- Holds a positioning antenna upright on top of a drone's mast.
- Datum: the mast's shoulder, z = 0, 13 mm across.
- Mast: M10 × 1 stud, 9 mm long, with a 5.5 mm bore for the antenna's lead. A thin nut, 12 mm across flats and 3 mm high, clamps this part to the shoulder with 2 N m. It must be possible to tighten it by hand from outside.
- Antenna: 25 mm across, 53 mm high, 20 g, bonded in. Its lead leaves the middle of its foot. It needs open sky above and round most of its height.
- Load: 3 N from the antenna in a hard landing, in any direction.
- Sun, rain, −10 to 40 °C.
- 4,000 a year.

The antenna wants a snug cup and the mast a firm clamp, stacked on one axis. I mould both in one piece of PA6-GF30.

The cup is 25.2 mm across, 0.1 mm clear all round for adhesive. It is 12 mm deep, under a quarter of the antenna, so the rest stays free. Its floor is at z = 11, which leaves 2 mm above the stud's end for the lead to come out.

Below the floor, 4.5 mm of nylon lies between shoulder and nut. The nut drops into a hexagonal pocket and can't turn, so the fitter tightens the joint by turning the whole seat. Twenty ribs round the lower half give the fingers a hold; over them it measures about 33 mm.

A solid foot would be thick enough to sink as it cools. A ring-shaped hollow from below leaves an outer wall of about 2.5 mm and a floor of the same thickness.

CAD program (build123d, mm):

```python
"""Antenna seat."""

from math import cos, radians, sin, sqrt
from build123d import *

DRAFT = 1.0
WALL = 2.5
MAST_THREAD = 10
MAST_GRIP = 4.5
MAST_NUT_AF = 12
SEAT_D, SEAT_H, SEAT_FLOOR, SEAT_RIBS = 31, 23, 11, 20
GNSS_D = 25
ADD = Mode.ADD
CUT = Mode.SUBTRACT
ASIDE = Mode.PRIVATE


def spun(point, angle):
    x, y, a = point[0], point[1], radians(angle)
    return (x * cos(a) - y * sin(a), x * sin(a) + y * cos(a))


def circle_of(radius, count, start=0):
    return [spun((radius, 0), start + 360 * k / count) for k in range(count)]


def outline(points, radius=0):
    if sum(a[0] * b[1] - b[0] * a[1] for a, b in zip(points, points[1:] + points[:1])) < 0:
        points = points[::-1]
    with BuildSketch() as sketch:
        Polygon(*points, align=None)
        if radius:
            fillet(sketch.vertices(), radius)
    return sketch.sketch


def discs(d, centres=((0, 0),)):
    with BuildSketch() as sketch:
        with Locations(*centres):
            Circle(d / 2)
    return sketch.sketch


def hexagon(across_flats, at=(0, 0)):
    return outline([(at[0] + x, at[1] + y) for x, y in circle_of(across_flats / sqrt(3), 6)])


def prism(sketch, start, end, plane=Plane.XY, mode=ADD):
    return extrude(plane.offset(start) * sketch, end - start, dir=plane.z_dir, mode=mode)


def drafted(sketch, start, end, angle=DRAFT, plane=Plane.XY, mode=ADD):
    """An extrusion that has the sketch's size at its start and narrows toward its end."""
    way = plane.z_dir * (1 if end > start else -1)
    solids = prism(sketch, start, end, plane, ASIDE).solids()
    neutral = Plane(plane.offset(start).origin, z_dir=way)
    return BasePartObject(Part([s.draft([f for f in s.faces() if abs(f.normal_at().dot(way)) < 0.5], neutral, angle) for s in solids]), mode=mode)


def turned(profile, plane=Plane.XY, mode=ADD):
    """A profile of (radius, height) revolved about the plane's normal."""
    section = Plane(plane.origin, x_dir=plane.x_dir, z_dir=-plane.y_dir)
    return revolve(section * outline(profile), Axis(plane.origin, plane.z_dir), mode=mode)


r, bore = SEAT_D / 2, GNSS_D / 2 + 0.1
with BuildPart() as seat:
    turned([(0, 0), (9.2, 0), (9.4, SEAT_FLOOR - WALL), (r - 2.5, SEAT_FLOOR - WALL), (r - 2.3, 0), (r + 0.2, 0), (r - 0.2, SEAT_H - 2), (r - 1.6, SEAT_H),
            (bore + 0.15, SEAT_H), (bore, SEAT_FLOOR), (0, SEAT_FLOOR)])
    drafted(discs(MAST_THREAD + 0.3), MAST_GRIP, 0, -DRAFT, mode=CUT)
    drafted(hexagon(MAST_NUT_AF + 0.3), MAST_GRIP, SEAT_FLOOR, -DRAFT, mode=CUT)
    drafted(discs(2.8, circle_of(r - 0.2, SEAT_RIBS)), 0, SEAT_FLOOR / 2)
    drafted(discs(2.2, circle_of(r - 0.5, SEAT_RIBS)), SEAT_FLOOR / 2, SEAT_FLOOR)

result = seat.part
```
